Design the hinge pin of an upright swivel that carries a wearer's arm beside the shoulder.

Take the middle of the hinge as datum. The fork's lugs reach from 16 to 30 mm above and below it, with 6.02 mm bores. Between them turns a knuckle with two polymer bushes, 6.04 mm bore, each covering 8 to 16 mm from the middle. They bear up to 80 MPa.

The swivel turns 26° by hand, slowly and often. The worst load is a tilting moment of 66 N m: 55 N m when somebody leans on the arm until its lock slips, and 11 N m from the same force, with the weight of the arm parts, on an 85 mm link. The pin must not creep out in use, yet must come out for service with hand tools. Theatre air, occasional wiping. 30 a year.

The bores fix the diameter at 6 mm, so strength has to come from the material. The bushes' middles are 24 mm apart and take 66 / 0.024 = 2,750 N each, or 57 MPa on 6 x 8 mm, inside their 80.

With the lugs' middles 46 mm apart, the pin bends by 1,435 N × 11 mm = 15.8 N m. On a 6 mm round that is about 745 MPa. Soft stainless would stay bent. I use 420, turned, hardened to about 48 HRC and ground, which also gives the polymer a smooth, rust-resistant track.

A groove near each end takes an E-clip, so the pin can leave from either side. The grooves are 4 mm at the root and 0.75 mm wide. They start 0.05 mm outside the lugs, where there is no bending. The pin is 64.4 mm long, with 0.4 mm chamfers to lead it through the bushes.

CAD program (CadQuery, mm):

```python
"""Swivel pin."""

import cadquery as cq

PIN_D = 6
PIN_END = 2.2
CLIP_GROOVE = (4, 0.75)
END_PLAY = 0.05
BARREL_H = 60


def pin(span):
    """Hardened and ground, with a groove for an E-clip outside each lug."""
    r, root, start, end = PIN_D / 2, CLIP_GROOVE[0] / 2, span / 2 + END_PLAY, span / 2 + PIN_END
    upper = [
        (r, start),
        (root, start),
        (root, start + CLIP_GROOVE[1]),
        (r, start + CLIP_GROOVE[1]),
        (r, end - 0.4),
        (r - 0.4, end),
        (0, end),
    ]
    lower = [(x, -z) for x, z in reversed(upper)]
    return cq.Workplane("XZ").polyline(upper + lower).close().revolve(360, (0, 0, 0), (0, 1, 0))


result = pin(BARREL_H)
```
